A compressor's intake needs a valve that suction pulls open and a light spring shuts. This is the moving piece, without its rubber seal.

Distances run down from the seat's face, which looks downward.

- Seat: bore 30, outside 50.
- Seal: a flat rubber ring, 22 inside, 37 outside, 2 thick, carried by this part.
- Guide: a post 12 thick with an 8 mm hole, from 14 down to 40. The part must open by 8, stop on the post and never reach below 40.
- Spring: round the post, 15 inside and 17 outside, standing on a floor at 34. It pushes up with 0.75 N when it is 28 long.
- Chamber: at least 47.6 wide. 630 l/min flows past.
- At each stop, oily air flows back and presses the valve shut, with 14 bar at worst.

Quantity: 1,500 a year.

The spring has only 0.75 N to lift the part, so weight decides the material. In acetal it weighs 11 g, or 0.11 N. In steel it would weigh 0.6 N and use up most of the spring.

- **Seal.** The ring stretches over a 27 mm button into a groove, with no glue or screw. That undercut would need slides in a mould; on a lathe it is one more cut.
- **Disc.** At 38 it backs the whole seal and leaves 645 mm² around it, so the air passes at 16 m/s. Its underside lies 6 below the seat, which gives the 8 of travel to the post.
- **Strength.** At 14 bar, even a plain 4 mm disc over the 30 bore would see 1.24 × 1.4 × 15² / 4² = 24 MPa. The button thickens the middle to 8.
- **Stem.** It is 7.9 thick and 26 long. Shut, 18 of it stays in the guide, over twice its diameter, so it does not cock. Open, it ends level with the guide.

The model, in CadQuery:

```python
"""Inlet poppet. z = 0 is the face of its seal, which is stretched over the button into a groove."""

import cadquery as cq

POPPET_T = 6
INLET_SEAL = (22, 37, 2)
STEM_D = 8

neck, _, seal_t = INLET_SEAL
poppet = (
    cq.Workplane("XY", origin=(0, 0, -32))
    .circle((STEM_D - 0.1) / 2)
    .extrude(32 - POPPET_T)
    .faces(">Z")
    .workplane()
    .circle(38 / 2)
    .extrude(POPPET_T - seal_t)
    .faces(">Z")
    .workplane()
    .circle(neck / 2)
    .extrude(seal_t)
    .faces(">Z")
    .workplane()
    .circle((neck + 5) / 2)
    .extrude(2)
    .faces("<Z or >Z")
    .edges()
    .chamfer(0.8)
)

result = poppet
```
